Of all the pinions in a small servo this one is loaded most: it drives the output wheel with 63 N at the teeth when the servo stalls, and turns at up to 194 rpm on a fixed, greased 1.22 mm pin. The output wheel has 27 teeth (module 0.4, pressure angle 25°, shift −0.35), stands at 7.4 mm centres and is turned 2.7:1. A hardened steel wheel, 1.2 mm thick with a 4.0 mm bore, brings in 0.14 N m. Measured from the pinion's lower end, that wheel lies at 0.1 to 1.3 mm, the output's teeth at 1.6 to 5.0 mm, another gear ends at −0.05 mm and a fixed boss begins at 5.1 mm; the room at the top is 6.2 mm across. 200,000 a year.

27 / 2.7 gives 10 teeth, shifted by +0.35 to avoid undercut and stubbed to a 5.0 mm tip circle. The root circle of 3.28 mm leaves 1.0 mm of steel round the 1.25 mm bore, so the rim is no weak point. The teeth are case-hardened 16MnCr5, turned from bar and hobbed before hardening.

Over the lowest 1.3 mm the teeth are ground down to 4.02 mm. The steel wheel is pressed on there with 0.02 mm and rests against the full teeth. The seat is 0.1 mm longer than the wheel, so the pinion's own end, and not the wheel, runs against the gear below.

The length is 5.0 mm. It covers the output's whole face and leaves 0.1 mm of float under the boss. The upper ends of the teeth are chamfered, so the output wheel slides into mesh from above.

CAD program (build123d, mm):

```python
"""Third pinion."""

from collections import namedtuple
from math import acos, cos, pi, radians, sin, tan
from build123d import *

LEAD_IN, SMALL_LEAD_IN, EDGE_BREAK = 0.3, 0.15, 0.1
LAST_MODULE = 0.4
Gear = namedtuple("Gear", "module teeth shift addendum thinning")
PRESSURE_ANGLE = 25
LAST_SHIFT = 0.35
LAST_STUB = 0.9
LAST_THINNING = 0.015
THIRD_PINION = Gear(LAST_MODULE, 10, LAST_SHIFT, LAST_STUB, LAST_THINNING)
GEAR_BORE = 1.25
STEEL_FIT = 0.02
Pinion = namedtuple("Pinion", "gear length seat_d seat_length fit lead_in")
THIRD = Pinion(THIRD_PINION, 5.0, 4.0, 1.3, STEEL_FIT, LEAD_IN)


def tip_d(gear):
    return gear.module * (gear.teeth + 2 * gear.addendum + 2 * gear.shift)


def root_d(gear):
    return gear.module * (gear.teeth - 2.5 + 2 * gear.shift)


def tooth_gaps(gear):
    """All the gaps of an involute gear whose first tooth points along +x."""
    angle = radians(PRESSURE_ANGLE)
    base_r, root_r, out_r = gear.module * gear.teeth / 2 * cos(angle), root_d(gear) / 2, tip_d(gear) / 2 + 0.01
    thickness = gear.module * (pi / 2 + 2 * gear.shift * tan(angle)) - gear.thinning

    def flank(r, side):
        rolled = acos(min(base_r / r, 1))
        half_tooth = thickness / (gear.module * gear.teeth) + tan(angle) - angle - (tan(rolled) - rolled)
        turn = side * (pi / gear.teeth - half_tooth)
        return r * cos(turn), r * sin(turn)

    start_r = max(base_r, root_r)
    with BuildSketch() as gap:
        with BuildLine():
            for side in (-1, 1):
                ThreePointArc(flank(start_r, side), flank(0.6 * start_r + 0.4 * out_r, side), flank(out_r, side))
                if start_r > root_r:
                    Line(flank(root_r, side), flank(start_r, side))
            ThreePointArc(flank(root_r, -1), (root_r, 0), flank(root_r, 1))
            ThreePointArc(flank(out_r, -1), (out_r, 0), flank(out_r, 1))
        make_face()
    with BuildSketch() as gaps:
        with PolarLocations(0, gear.teeth, start_angle=180 / gear.teeth):
            add(gap.sketch)
    return gaps.sketch


def half_section(*points):
    """A section in (radius, z), to revolve about z."""
    with BuildSketch(Plane.XZ) as section:
        Polygon(*points, align=None)
    return section.sketch


def pinion_profile(pinion):
    """The turned outline of a pinion in (radius, z), from its seat's end at z = 0; the teeth's free ends are chamfered, to slide into mesh."""
    seat_r, tip_r = (pinion.seat_d + pinion.fit) / 2, tip_d(pinion.gear) / 2
    return [(seat_r - EDGE_BREAK, 0), (seat_r, EDGE_BREAK), (seat_r, pinion.seat_length), (tip_r, pinion.seat_length),
            (tip_r, pinion.length - SMALL_LEAD_IN), (tip_r - LEAD_IN, pinion.length)]


def bore_profile(d, length, lead_in):
    """A bore in (radius, z), from the top down, with a lead-in at both ends."""
    return [(d / 2 + lead_in, length), (d / 2, length - lead_in), (d / 2, lead_in), (d / 2 + lead_in, 0)]


pinion = THIRD

with BuildPart() as gear:
    revolve(half_section(*pinion_profile(pinion), *bore_profile(GEAR_BORE, pinion.length, pinion.lead_in)), Axis.Z)
    extrude(tooth_gaps(pinion.gear), pinion.length, dir=(0, 0, 1), mode=Mode.SUBTRACT)

result = gear.part
```
